Purpose: to hold an M8 thread behind a flat 15 mm plywood panel, so that a loudspeaker can hang from an eyebolt there. The datum is the centre of the 9 mm hole in the panel. The bolt has a 30 mm shank under a 24 × 2 mm washer, and may pull squarely outwards with 800 N. In the tightest place another wall stands 13 mm from the hole's centre, parallel to the part's long direction; lengthwise the panel is free for 60 mm each way. Nobody can reach the inside once the cabinet is closed, so the thread must neither turn nor fall away when the bolt is removed. Storage is damp. There are four in each cabinet, 8,000 a year.

With a wall 13 mm from the hole, I make the plate 24 mm wide and find the area lengthwise, at 64 mm. It is laser-cut from 3 mm S235 with 3 mm corner radii, and zinced after an M8 flanged weld nut is fixed over the 10.5 mm centre hole. The nut's 22.5 mm flange just fits the width.

The nut is on the inside, so the eyebolt's pull clamps the plate to the wood. About 1,400 mm² of steel bears on the panel, and 800 N makes 0.6 MPa on average. The thread starts 18 mm in, and the shank still fills a 10 mm nut.

Two 4 mm holes, 23 mm either side of the centre, take wood screws. They stop the plate turning and hold it when the bolt is out, but carry none of the pull.

The part in OpenSCAD (millimetres):

```openscad
// Nut plate.

$fn = 96;

eps = 0.01;

steel = 3;
nut_plate = [64, 24];
nut_plate_screw = 23;
nut_hole = 10.5;
clear_3_5 = 4;
nut_plate_holes = [for (k = [-1, 1]) [k * nut_plate_screw, 0]];

module hole(d) {
    translate([0, 0, -eps])
        cylinder(h = steel + 2 * eps, d = d);
}

module plate() {
    difference() {
        linear_extrude(steel)
            offset(r = steel)
                offset(delta = -steel)
                    square(nut_plate, center = true);

        hole(nut_hole);

        for (p = nut_plate_holes)
            translate(p)
                hole(clear_3_5);
    }
}

plate();
```
